The outer end of a drone's arm tube needs closing against dirt and knocks. The tube is aluminium, 30 mm outside and 27 mm inside.

Take the tube's end as datum. Inside, a hole for the motor leads begins 7 mm back from it, and nothing may cover that hole. A motor pod with a 30.1 mm bore and a locking ring with a 30.4 mm bore are both slid on and off over this end, with your part in place.

For transport the arm hangs straight down, its open end 55 mm above the ground. Leave at least 35 mm of that free. Rinse water that has got into the tube must run out in this position. The only loads are bumps against a truck bed. Six per drone make 1,200 a year.

Whatever closes the tube must be no wider than the tube, or the pod and ring won't pass. The cap is therefore 29.8 mm across, with a plug that goes inside.

The plug is 26.7 mm in diameter, which leaves 0.15 mm all round for glue. It reaches 6 mm in and stops 1 mm before the lead hole. Outside, the cap stands out 12 mm with a 3 mm bevel on its edge, so it hangs 43 mm above the ground.

It is turned from 6061 bar, a simple job in two chuckings. A 24 mm bore from the plug's side takes out weight at the very tip of the arm and leaves a 2 mm end wall. A 4 mm hole in the middle of that wall is the lowest point of the hanging arm, so water drains there.

The part in FreeCAD (millimetres):

```python
"""End cap. The tube's end is at z = 0, and z points out of the tube: down when the arm hangs."""

import FreeCAD as App
import Part
from FreeCAD import Vector

TUBE_D, TUBE_BORE = 30, 27
BOND = 0.3  # on the diameter, for glue and the scatter of the tube's bore
CAP_D, CAP_L = TUBE_D - 0.2, 12  # pod and locking ring pass over it
CAP_HOLLOW = (24, 16)
DRAIN_D = 4


def about_z(*points):
    """A section (radius, z) to revolve about z."""
    corners = [Vector(r, 0, z) for r, z in points]
    return Part.Face(Part.makePolygon(corners + corners[:1]))


def cap_outline():
    plug, r = (TUBE_BORE - BOND) / 2, CAP_D / 2
    return [(plug - 0.5, -6), (plug, -5.5), (plug, 0), (r, 0), (r, CAP_L - 3), (r - 3, CAP_L)]


profile = cap_outline()
section = about_z((0, profile[0][1]), *profile, (0, profile[-1][1]))
cap = section.revolve(Vector(0, 0, 0), Vector(0, 0, 1), 360)
cap = cap.cut(Part.makeCylinder(CAP_HOLLOW[0] / 2, CAP_HOLLOW[1], Vector(0, 0, profile[0][1])))
cap = cap.cut(Part.makeCylinder(DRAIN_D / 2, CAP_L))

result = cap.removeSplitter()
Part.show(result)
```
